The power lead of a servo motor enters under a small cover on the housing's flat top. Design the seal below that cover. Origin on the housing top at the cover's front edge; y rearward, z up.

- Cover: 34.5 wide, 32 long, walls 1.8. The back wall is 3.6 thick, from y = 28.4 to 32, with a groove from y = 29.65 to 30.75 in its underside. Collars of 5 at (±14, 13) hold its rim at z = 1.
- Lead: 6.5 across, axis at z = 5.5, through a mouth 8 wide in the front wall that is open downward.
- A grommet presses down from y = 1.8 to 6.8, with a rib behind it to y = 8.
- The housing ends at y = 30.5 in a seam that must stay outside the seal. The terminal block plugs a slot in the housing top, 18 long, that reaches back to y = 28.55.
- Keep clear: a terminal block 20 wide, up to y = 27.95, and an earth lug of 5.5 at (12, 21.5).
- IP65 at about 110 °C; 100,000 a year.

A die-cut frame would leave the mouth open below the lead, so this gasket needs height at one spot and is moulded. Liquid silicone, injected against a flat plate, bears the heat and fills the thin frame.

The frame is 1.25 mm thick and is squeezed to the 1 mm that the collars set, a fifth. It stands out 0.3 mm round the cover, so the rim always lands on rubber. Holes of 5.2 pass the collars.

At the front the sheet is solid up to y = 8, as a floor for grommet and rib. The window then runs to y = 28. It just clears the terminal block and leaves 2.5 mm of rubber in front of the seam. The back wall presses on only 1.25 mm of that, up to its groove, and the seal on the housing behind the slot is 1.1 mm wide. Tongues reach in round both screws.

A saddle 8 mm wide and 1.5 thick rises in the mouth. Its hollow has the lead's 3.25 mm radius, and its horns reach z = 4.5 beside the jacket.

The part in build123d (millimetres):

```python
"""Outlet gasket. A frame under the outlet cover, with a saddle that fills the mouth below the lead; z = 0 is the housing's top."""

from build123d import *

SCREW_COLUMN_D = 7.8
SQUEEZE = 1.25
SPACER_HOLE_D = 5.2
GROMMET_T = 5
OUTLET_L = 32
OUTLET_W = 34.5
OUTLET_WALL = 1.8
OUTLET_POCKET_X = 13
OUTLET_SCREW_X = 14
OUTLET_SCREW_Y = 13
OUTLET_GASKET_GAP, OUTLET_GASKET_LIP, MOUTH_W, LEAD_HEIGHT = 1, 0.3, 8, 4.5
CLAMP_RIB_T = 1.2
OUTLET_WINDOW_L = 20
LEAD_D = 6.5
OUTLET_SCREWS = [(side * OUTLET_SCREW_X, OUTLET_SCREW_Y) for side in (-1, 1)]


def discs(places, d, z=0):
    with BuildSketch(Plane.XY.offset(z)) as sketch:
        with Locations(*places):
            Circle(d / 2)
    return sketch.sketch


def outlet_pockets(width, z, x=OUTLET_POCKET_X):
    with BuildSketch(Plane.XY.offset(z)) as pockets:
        for side in (-1, 1):
            SlotCenterPoint((side * OUTLET_W / 2, OUTLET_SCREW_Y), (side * x, OUTLET_SCREW_Y), width)
    return pockets.sketch


thick, band = OUTLET_GASKET_GAP * SQUEEZE, OUTLET_WALL + GROMMET_T + CLAMP_RIB_T
with BuildSketch() as window:
    with Locations((0, band)):
        RectangleRounded(OUTLET_W - 2 * OUTLET_WALL, OUTLET_WINDOW_L, 1, align=(Align.CENTER, Align.MIN))
    add(outlet_pockets(SCREW_COLUMN_D, 0, OUTLET_SCREW_X), mode=Mode.SUBTRACT)
with BuildPart() as gasket:
    with BuildSketch():
        with Locations((0, OUTLET_L / 2)):
            RectangleRounded(OUTLET_W + 2 * OUTLET_GASKET_LIP, OUTLET_L + 2 * OUTLET_GASKET_LIP, 1)
        add(window.sketch, mode=Mode.SUBTRACT)
        add(discs(OUTLET_SCREWS, SPACER_HOLE_D), mode=Mode.SUBTRACT)
    extrude(amount=thick)
    with BuildSketch(Plane.XZ.offset(-OUTLET_WALL)):
        Rectangle(MOUTH_W, LEAD_HEIGHT, align=(Align.CENTER, Align.MIN))
        with Locations((0, OUTLET_GASKET_GAP + LEAD_HEIGHT)):
            Circle(LEAD_D / 2, mode=Mode.SUBTRACT)
    extrude(amount=OUTLET_WALL - OUTLET_GASKET_LIP)

result = gasket.part
```
